Six cables and tubes, 3 to 6 mm thick, lie side by side in a robot's lower arm, 34 mm wide in all. At two places they must be gripped so that movement at the joints can't drag them along. That makes 2,000 pieces a year.

At each place a pair of cast posts stands 52 mm apart, one on either side of the cables, with an 11 mm face and an M4 thread. The cables lie on a foam pad below the posts' faces. A second pad, 38 x 12 and 4 thick, is to be glued under your part and pressed down on them.

A cover passes 7 mm above the posts' faces. The foam pushes back with a few tens of newtons. It is dry and closed in there, but bare steel would rust over ten years.

What's wanted is a small bridge that stays straight while foam pushes it up. The posts' faces already set how far the pads are squeezed, so the strap can be flat, with no bends to get wrong.

I laser-cut it from 1.5 mm DC01 and zinc-plate it. With an M4 head, 4 high, it stands 5.5 above the posts and stays 1.5 under the cover.

The shape is a slot outline: 13 wide with full round ends about the two holes, 65 long. The width backs the whole 12 mm pad, and the ends have no corners to cut a cable's sleeve during fitting. The 4.5 mm holes leave 4.25 of steel round them and allow for small errors between cast posts.

The part in CadQuery (millimetres):

```python
"""Harness strap."""

import cadquery as cq

CLEAR = {3: 3.4, 4: 4.5, 5: 5.5, 6: 6.6, 8: 9}

STRAP_POSTS = 26
LID_T = 1.5

STRAP_ENDS = [(-STRAP_POSTS, 0), (STRAP_POSTS, 0)]

result = (
    cq.Workplane("XY")
    .slot2D(2 * STRAP_POSTS + 2 * 6.5, 2 * 6.5)
    .extrude(LID_T)
    .pushPoints(STRAP_ENDS)
    .circle(CLEAR[4] / 2)
    .cutThruAll()
)
```
